This tyre carries a quarter of a 1 kg indoor toy that steers by skidding its wheels sideways on carpet and hard floors; 200,000 are needed a year. Heights run along the axle from the tyre's inboard side: the rim offers two bead seats, of radius 25.75 mm from 1.5 to 4.3 and of radius 25.05 mm from 29 to 32, each between a 1 mm rib and a 1.45 mm flange, and the outboard flange ends at 33.6, where a wheel face of radius 24.2 mm begins. The axle must sit 41 mm above the floor, the body leaves a radius of 42 mm free, and a wall stands 3 mm inboard; the tyre should cushion knocks, grip in both directions and hide the outboard flange.

Grip, cushioning and 200,000 pieces a year point to moulded TPE, hollow with a 2.4 mm wall. The bead bores have radii of 25.2 and 24.5 mm, so each is stretched 0.55 mm, about 2%, on its seat; rib and flange keep it from walking off when the wheel skids. Beyond the outboard bead a groove takes the rim's flange, and a lip covers it as far as the wheel face. The lip's bore is tighter than the bead's: 23.7 mm in radius, which grows with the stretched bead to about 24.25 on the rim, 0.05 mm clear of the face. With the bead's own 24.5 mm it would grow to about 25.05 and leave a ring of flange about 0.85 mm wide in sight round the face.

The tread has ten lugs from each shoulder in turn, 9.6 mm wide and 1.4 high. They start on the sidewall, at a radius of 34 mm, so they also bite on a rug's edge. Over the lugs the radius is 41 mm.

The bore is open between the beads. The moulding core, 37.2 mm in radius, comes out through the inboard bead, which must stretch by about half for a moment. TPE allows that; a rigid plastic wouldn't.

The part in build123d (millimetres):

```python
"""Tyre."""

from build123d import *

TYRE_R = 41  # over the lugs, and the height of the axles
TYRE_W = 38
LUGS = 10  # from each shoulder
LUG_W, LUG_H, LUG_ROOT = 9.6, 1.4, 34
LUG_SHORT = (6, 11.5)  # the inboard and the outboard lugs end this far from the other side
TYRE_WALL = 2.4
BEADS = ((25.2, 1.5, 4.3), (24.5, 29, 32))  # the inboard and the outboard bead: bore radius, from, to
BEAD_FLANGE = 1.45
LIP_R, LIP_TOP = 23.7, 35.4  # the sidewall's lip over the outboard flange: radius of its bore, which grows on the rim to meet the wheel face; height of its edge
FACE_FOOT = 33.6


def outline(corners, grow=0.0):
    """A face through corners (x, y) or (x, y, radius), grown outward."""
    with BuildSketch() as sketch:
        Polygon(*[c[:2] for c in corners], align=None)
        for c in corners:
            if len(c) > 2:
                fillet(sketch.vertices().sort_by_distance((c[0], c[1], 0))[0], c[2])
        if grow:
            offset(amount=grow, kind=Kind.INTERSECTION)
    return sketch.face()


def oblong(x0, x1, y0, y1, grow=0.0, r=0.0):
    """A rectangle between limits, grown outward."""
    with BuildSketch() as sketch:
        with Locations(((x0 + x1) / 2, (y0 + y1) / 2)):
            size = abs(x1 - x0) + 2 * grow, abs(y1 - y0) + 2 * grow
            RectangleRounded(*size, r + grow) if r else Rectangle(*size)
    return sketch.face()


def straight(face, z0, z1):
    return Solid.extrude(Pos(0, 0, z0) * face, (0, 0, z1 - z0))


def along(face, x0, x1):
    """A face in y and z, drawn out from x0 to x1."""
    return Solid.extrude(Plane.YZ.offset(x0) * face, (x1 - x0, 0, 0))


def turned(corners, axis=Axis.Z):
    """A solid of revolution: corners are (radius, z) about z, or (x, radius) about x."""
    face = outline(corners)
    return Solid.revolve(Plane.XZ * face if axis == Axis.Z else face, 360, axis)


def tyre_body(grow):
    """The solid tyre, grown outward for the lugs."""
    r, side = TYRE_R - LUG_H + grow, 0.7 - grow / 2
    return turned([BEADS[0][:2], (29, side, 10), (r, side, 4.5 + grow / 2), (r, TYRE_W - side, 4.5 + grow / 2), (30, TYRE_W - side, 10), (LIP_R, LIP_TOP), (LIP_R, FACE_FOOT), (BEADS[1][0], FACE_FOOT), BEADS[1][:2], (BEADS[0][0], BEADS[0][2])])


def lug(start, end):
    """One tread lug, from the sidewall at start over the shoulder to its round end."""
    with BuildPart() as part:
        add(Rot(0, 0, 180) * tyre_body(LUG_H))
        add(along(oblong(-LUG_W / 2, LUG_W / 2, start, end, r=3.5), LUG_ROOT - 1, TYRE_R + 1), mode=Mode.INTERSECT)
        add(straight(oblong(LUG_ROOT, TYRE_R + 10, -LUG_W / 2, LUG_W / 2, 0.2, 3.3), -6, TYRE_W + 6), mode=Mode.INTERSECT)
    return part.part


def tyre_air(grow=0.0):
    (r0, _, z0), (r1, z1, _) = BEADS
    r, side = TYRE_R - LUG_H - TYRE_WALL + grow, 0.7 + TYRE_WALL - grow
    return turned([(r0 - 1, z0 - grow), (29, side), (r, side, 2), (r, TYRE_W - side, 2), (30.5, TYRE_W - side, 1.5), (28.5, z1 + grow, 1.5), (r1 - 0.5, z1 + grow)])


def flange_groove():
    """Room for the rim's outboard flange, between the tyre's bead and its lip."""
    r, _, z = BEADS[1]
    return turned([(0, z), (r + BEAD_FLANGE, z, 0.5), (r + BEAD_FLANGE, FACE_FOOT + 0.1, 0.5), (0, FACE_FOOT + 0.1)])


with BuildPart() as tyre:
    add(tyre_body(0))
    for turn, one in ((0, lug(TYRE_W + 5, LUG_SHORT[1])), (180 / LUGS, lug(-5, TYRE_W - LUG_SHORT[0]))):
        with PolarLocations(0, LUGS, turn + 180 / LUGS / 2):
            add(one)
    add([tyre_air(), flange_groove()], mode=Mode.SUBTRACT)

result = tyre.part
```
